This wall closes the right-hand end, seen from the open front, of a sheet-steel starter enclosure that hangs on an overhead rail, and it carries the hanger and the clamp bracket at that end. The enclosure is a U of 1.5 mm steel, 218 mm high inside, and its side walls run 137.5 mm forward from the inside back face; the wall is to be joined to all three of its sides. Measured forward from that back face and up from the inside bottom, 4 mm rivets for the hanger sit at (8.5, 201.5) and (8.5, 184.5), and those for the clamp bracket at (10.5, 20.5) and (40.5, 20.5). The hanger brings in up to 100 N, acting 19 mm behind the back face, and both brackets must make earth contact with the wall. Indoor use; 1,500 a year.

The wall has to join a U on three sides and pass a small hanging load into it. I make it from the enclosure's own 1.5 mm DC01, laser-cut and bent, so that it spot-welds and paints with the box.

Three flanges, 14 mm deep, give the welds a flat land against top, bottom and back. The front edge stays plain, where the U is open. The corners between flanges are left open, so each bend is free of the next and no corner has to be drawn.

The hanger's load sits 27.5 mm behind its rivets, which are 17 mm apart: 100 x 27.5 / 17 = 162 N on each, and 169 N with the direct share. On 4 x 1.5 mm of sheet that is 28 MPa, so no doubler is needed. The four holes are 4.1 mm for 4 mm rivets. Paint is masked off under both brackets to keep the earth path bare.

The part in build123d (millimetres):

```python
"""Far end.

X runs toward the back, and the enclosure's inside back face is at X = 140.5.
Y runs down from mid-height, and the inside bottom is at Y = 109.
Z runs inward from the wall's outer face.
The rivet lists give X and a height from 3.5 below the inside bottom.
"""

from build123d import *

SKIN = 1.5
BEND_R = 2
HEIGHT = 225
BOTTOM = 2
TOP = 223
FRONT = 3
BACK = 142
MID = HEIGHT / 2
END_FLANGE = 14
HANGER_RIVETS = [(132, 205), (132, 188)]
CLAMP_RIVETS = [(100, 24), (130, 24)]
RIVET_HOLE = 4.1
DOWN = (Align.CENTER, Align.CENTER, Align.MAX)


def bores(d, depth, places):
    """Holes down from each place in the part at hand."""
    with Locations(*places):
        Cylinder(d / 2, depth, align=DOWN, mode=Mode.SUBTRACT)


def strip(plane, points, t, radius, width):
    """Bent strip along a middle line, half its width to each side of the plane."""
    with BuildSketch(plane) as section:
        for side in (Side.LEFT, Side.RIGHT):
            with BuildLine():
                FilletPolyline(*points, radius=radius)
                offset(amount=t / 2, side=side)
            make_face()
    extrude(section.sketch, width / 2, dir=plane.z_dir, both=True)


places = [(RIVET_HOLE, [(y, MID - z) for y, z in HANGER_RIVETS + CLAMP_RIVETS])]

with BuildPart() as wall:
    half, rear, corner = (TOP - BOTTOM) / 2 - SKIN, BACK - SKIN, BEND_R + SKIN
    mid, r = SKIN / 2, BEND_R + SKIN / 2
    strip(Plane.YZ.offset((FRONT + rear - corner) / 2), [(mid - half, END_FLANGE), (mid - half, mid), (half - mid, mid), (half - mid, END_FLANGE)],
          SKIN, r, rear - corner - FRONT)
    strip(Plane.XZ, [(FRONT, mid), (rear - mid, mid), (rear - mid, END_FLANGE)], SKIN, r, 2 * (half - corner))
    for d, points in places:
        bores(d, SKIN, [(y, z, SKIN) for y, z in points])

result = wall.part
```
